- Top of a small outrunner's rotor: it joins the magnet ring to the shaft and is the seat that drives a 5-inch propeller.
- Datum: the shaft collar's upper face, 6.5 mm across, on which the part rests.
- Above it the shaft is ground to 5.03 mm for 4 mm, then 5 mm; an M5 nut clamps the propeller.
- The magnet ring is 27.6 mm outside. Its top is 1.2 mm below the datum and has a 26 mm seat 1.3 mm deep. The magnets end 2.4 mm below the datum.
- Fixed coils reach to 1.0 mm below the datum, out to 10.1 mm radius.
- Torque 0.156 N m at 30,000 rpm.
- The coils need air from above.
- 4,000 a year.

At 30,000 rpm the ring must run true, so I turn the spigot and bore in one chucking. The spigot is 26.07 mm for a press in the 26 mm seat. The 5 mm bore presses on the 5.03 mm shaft, and its underside rests on the collar.

The seat for the propeller is 4 mm up, so the nut squeezes hub and cap against the collar. Small spurs, 0.5 mm high, bite into the hub and help carry the torque.

Six windows are milled for air, leaving spokes 1.7 mm wide. The torque is only 0.156 / 0.01175 = 13 N at the rim, or 2.2 N a spoke, so they can be slim. What strains them is a crash, and for that I choose 7075. The windows reach in to 4.3 mm from the axis and leave 1.8 mm round the bore. The underside stays 1 mm above the coils.

The part in CadQuery (millimetres):

```python
"""Motor cap. Heights run up from the motor's foot; the datum, the collar's upper face, is at CAP_UNDER."""

from math import cos, radians, sin
import cadquery as cq

BREAK = 0.3                               # lead-in on turned ends
MOTOR_D = 27.6
STATOR_T = 7
STATOR_Z = 6.9
STATOR_TOP = STATOR_Z + STATOR_T
RING_TOP = 15.1
SPIGOT_D, CAP_ID, CAP_UNDER = 26.07, 23.5, 16.3
CAP_RIM_TOP, SPOKE_END, CAP_TOP, CAP_FLAT_D = 16.1, 17.4, 20.3, 12
SPUR, SPUR_LAND = 0.5, 0.3                                     # a spur on each spoke bites into the propeller's hub
SPOKES, SPOKE_WIDTH, HUB_FILLET = 6, 1.7, 2.6
SHAFT_D = 5


def polar(radius, angle):
    return radius * cos(radians(angle)), radius * sin(radians(angle))


def wedge(count, width, root, height):
    """The gap, about +x, between two of so many spokes of that width."""
    tip = width / 2 / sin(radians(180 / count))
    x, y = polar(MOTOR_D * 0.7, 180 / count)
    return (
        cq.Workplane("XY")
        .polyline([(tip, 0), (tip + x, -y), (tip + x, y)])
        .close()
        .extrude(height)
        .edges("<X")
        .fillet(root)
    )


bore, spigot, spur = SHAFT_D / 2, SPIGOT_D / 2, CAP_FLAT_D / 2
cap = (
    cq.Workplane("XZ")
    .polyline([(bore, CAP_UNDER + BREAK), (bore + BREAK, CAP_UNDER), (CAP_ID / 2, CAP_UNDER), (CAP_ID / 2, STATOR_TOP),
               (spigot - BREAK, STATOR_TOP), (spigot, STATOR_TOP + BREAK), (spigot, RING_TOP), (MOTOR_D / 2, RING_TOP),
               (MOTOR_D / 2, SPOKE_END), (spur, CAP_TOP + SPUR), (spur - SPUR_LAND, CAP_TOP + SPUR),
               (spur - SPUR_LAND - SPUR, CAP_TOP), (bore, CAP_TOP)])
    .close()
    .revolve(360, (0, 0, 0), (0, 1, 0))
)

gap = wedge(SPOKES, SPOKE_WIDTH, HUB_FILLET, CAP_TOP + SPUR - CAP_RIM_TOP).translate((0, 0, CAP_RIM_TOP))
for i in range(SPOKES):
    cap = cap.cut(gap.rotate((0, 0, 0), (0, 0, 1), (i + 0.5) * 360 / SPOKES))

result = cap
```
